This wall closes each end of a low battery shuttle that carries pallets in a damp store; 600 are needed a year. From the centre line and the wheels' running face, it butts on side plates at 365 to 375 mm each side and on a floor with its top at -17. A centre cover lies on it at height 129, with flanges at ±298 down to 118; side covers reach ±485, between heights 68 and 123. It holds 22 mm controls at (0, 1), (76, 77), (127, 77) and (178, 77), a sensor's 55 x 22 hood at (0, 108) and, at one end, a 37 x 31 display at (-82, 54); a second sensor looks out at (0, 60). Bumper screws, M5, sit at ±170 and ±314, height 0. M4 screws hold a front sheet at (±51, 6.5) and (326, 94), and others pass through at (±51, 94) into a sensor bracket behind. The display's board stands on four pressed-in M3 standoffs, at -131 and -65, heights 23 and 85. Stop blocks 38 wide, centred at ±394, have M5 screws at heights -9 and 57; an overrun pushes each with about 10 kN, and a rib behind leads this to the side plate.

Nearly everything here is a hole in the right place, so I make it a flat laser-cut blank. S235 welds readily to the side plates and floor. At 5 mm an M5 thread gets six turns, so the bumpers and blocks need no nuts behind the plate.

The outline follows the covers: 970 mm wide at the shoulders, with its top edge at 129 under the centre cover. Two notches, 10 mm wide and down to 116, clear that cover's flanges by 2 mm below. Under each shoulder a tab reaches out to 411, so a stop block lies on steel over nearly its whole width and its screws have something to hold.

Control holes are 22.3 mm. The windows are 57 x 26 and 33 x 19 for the sensors and 38 x 32 for the display. The threads are cut after welding, in a jig, because welding heat would shift them. Powder coat protects it from damp.

The model, in CadQuery:

```python
"""End plate. Its outer face lies on y = 0. A tab behind each corner block takes that block's screws."""

import cadquery as cq

WIDTH, BODY_W = 970, 750
BELLY_Z = -20
SHOULDER_UNDER, SHOULDER_Z, COVER_Z = 68, 123, 131
END_T = 5
SHEET_T = 2
RIB_TOP = COVER_Z - SHEET_T
SIDE_X = BODY_W / 2
SHOULDER_R = 8
NOTCH_IN, NOTCH_OUT, NOTCH_Z = 295, 305, 116  # takes the centre cover's flanges
BRACKET_SCREWS, FASCIA_SCREWS = [(-51, 94), (51, 94)], [(-51, 6.5), (51, 6.5), (326, 94)]
UPPER_AT, UPPER_WINDOW = (0, 108), (57, 26)
LOWER_AT, LOWER_WINDOW = (0, 60), (33, 19)
DISPLAY_AT, DISPLAY_WINDOW = (-82, 54), (38, 32)
CONTROL_X = (76, 127, 178)
CONTROL_Z = 77
SWITCH_Z = 1
PANEL_HOLE = 22.3
BUMPER_X = 242
BUMPER_Z = 0
BUMPER_HOLES = 144
BLOCK, BLOCK_SCREW_Z = (38, 30, 88), (-9, 57)  # corner blocks: they meet the buffers at the lane's ends
BLOCK_X = SIDE_X + BLOCK[0] / 2
DISPLAY_BOARD_AT = (-98, 54)
DISPLAY_HOLES = (66, 62)
CLEAR = {3: 3.4, 4: 4.5, 5: 5.5, 6: 6.6, 8: 9, 10: 11, 12: 13.5}
STANDOFF_D = {3: 4.2, 5: 7.1}


def mirrored(half):
    """The corners of an outline that is symmetric about u = 0, from those of its right half."""
    return half + [(-u, v) for u, v in reversed(half)]


def pair(distance):
    return (-distance / 2, distance / 2)


def grid(u, v, centre=(0, 0)):
    return [(centre[0] + a, centre[1] + b) for a in pair(u) for b in pair(v)]


BUMPER_SCREWS = [(x + s, BUMPER_Z) for x in pair(2 * BUMPER_X) for s in pair(BUMPER_HOLES)]

tab = SIDE_X + BLOCK[0] - 2
plate = (
    cq.Workplane("XZ")
    .polyline(mirrored([(tab, BELLY_Z), (tab, SHOULDER_UNDER), (WIDTH / 2, SHOULDER_UNDER), (WIDTH / 2, SHOULDER_Z),
                        (NOTCH_OUT, SHOULDER_Z), (NOTCH_OUT, NOTCH_Z), (NOTCH_IN, NOTCH_Z), (NOTCH_IN, RIB_TOP)]))
    .close()
    .extrude(-END_T)
)
plate = plate.edges("|Y").edges("<X or >X").edges(">Z").fillet(SHOULDER_R)
plate = plate.edges("|Y").edges("<Z").fillet(2)
plate = plate.edges("|Y").filter(lambda e: NOTCH_IN - 1 < abs(e.Center().x) < NOTCH_OUT + 1).fillet(3)

for place, size in ((UPPER_AT, UPPER_WINDOW), (LOWER_AT, LOWER_WINDOW), (DISPLAY_AT, DISPLAY_WINDOW)):
    window = cq.Workplane("XZ").center(*place).rect(*size).extrude(-END_T).edges("|Y").fillet(1)
    plate = plate.cut(window)

for diameter, places in (
    (PANEL_HOLE, [(0, SWITCH_Z)] + [(x, CONTROL_Z) for x in CONTROL_X]),
    (CLEAR[4], BRACKET_SCREWS),
    (4, FASCIA_SCREWS),  # M4
    (5, BUMPER_SCREWS + [(x, z) for x in pair(2 * BLOCK_X) for z in BLOCK_SCREW_Z]),  # M5
    (STANDOFF_D[3], grid(*DISPLAY_HOLES, DISPLAY_BOARD_AT)),
):
    plate = plate.cut(cq.Workplane("XZ").pushPoints(places).circle(diameter / 2).extrude(-END_T))

result = plate
```
